- The moving part of a small boiler's safety valve. The owner also pulls it up by hand to check that it is free.
- Datum: the mouth of the valve body's seat, on its vertical axis.
- Seat: 90° cone, 5.7 mm at the mouth, 4.2 mm at the throat, which goes 2.2 mm down. Below it a 2.5 mm bore runs to the body's lower end, 15.7 mm down. A 1 mm hole crosses the bore 14.4 mm down, and lets the steam in when the nut's sleeve meets that end.
- Seal: O-ring, 3 mm inside, 1 mm cord, which must lift with the stem.
- Under the body: a spring 5 mm long when fitted, 3.25 N; an M2 nut, threaded from 20.2 to 23.2 mm down; a lock nut 1 mm thick below, down to 24.2 mm.
- The nut must never be able to clamp the valve shut. Its sleeve leaves 1 mm of lift.
- A rod crosses 25.5 mm down.
- Steam, 130 °C. One per boiler, 300 a year.

Steam must pass along the stem, so the stem is 2 mm in the 2.5 mm bore. That leaves a ring of 1.8 mm². The spring's 3.25 N hardly loads it, and free-cutting C360 brass is strong enough and doesn't rust.

The O-ring sits in a groove 3.1 mm across and 1.1 mm wide, between a 5.2 mm head and a 3.8 mm lip. The lip makes the ring rise with the stem, and clears the 4.2 mm throat. A cone below the lip helps the ring over it.

The stem reaches 25 mm below the head. That takes both nuts and stops 0.6 mm short of the crossing rod. Only the last 5 mm is threaded, so the nut can climb about 0.3 mm further and most of the lift remains.

On top, a rounded 6 mm knob on a 2.6 mm neck gives fingers a hold. Under steam the bare brass burns them, and the steam blows out beside it. The owner must pull it only while the boiler is cold, before lighting the burner, and the instructions must say so. The stem is turned in short lengths from the tip, so that the bar steadies each cut.

The model, in CadQuery:

```python
"""Valve stem. The ring is stretched over the lip, into the groove under the head.

z = 0 is the underside of the head, 0.15 mm above the mouth of the seat when the valve is shut.
"""

import cadquery as cq

PITCH = {2: 0.4, 2.5: 0.45, 3: 0.5, 5: 0.5, 6: 0.75}
EDGE = 0.3
VALVE_HEAD_D, VALVE_HEAD_H, VALVE_NECK_D, VALVE_TOP = 5.2, 2, 2.6, 8.1
VALVE_BALL_D, VALVE_BALL_H, VALVE_BALL_R = 6, 4.9, 2.4
STEM_D = 2
STEM_L = 25
SEAL_GROOVE_D = 3.1
SEAL_GROOVE_W = 1.1
SEAL_LIP_D = 3.8
SEAL_LIP_H = 0.3


def rod(d, z0, z1):
    return cq.Workplane("XY", origin=(0, 0, z0)).circle(d / 2).extrude(z1 - z0)


def root(thread):
    return thread - 1.4 * PITCH[thread]


def stud(thread, length):
    """A plain rod below z = 0, its tip chamfered for the thread."""
    return rod(thread, -length, 0).edges("<Z").chamfer((thread - root(thread)) / 2)


lip = -SEAL_GROOVE_W - SEAL_LIP_H
lip_taper = (SEAL_LIP_D - STEM_D) / 2

ball = rod(VALVE_BALL_D, VALVE_TOP - VALVE_BALL_H, VALVE_TOP).edges("%CIRCLE").fillet(VALVE_BALL_R)
head = rod(VALVE_HEAD_D, 0, VALVE_HEAD_H).edges(">Z").chamfer(2 * EDGE)
seal_lip = rod(SEAL_LIP_D, lip - lip_taper, -SEAL_GROOVE_W).edges("<Z").chamfer(lip_taper)

result = (
    ball
    .union(rod(VALVE_NECK_D, 0, VALVE_TOP - 1))
    .union(head)
    .union(rod(SEAL_GROOVE_D, lip, 0))
    .union(seal_lip)
    .union(stud(STEM_D, STEM_L))
)
```
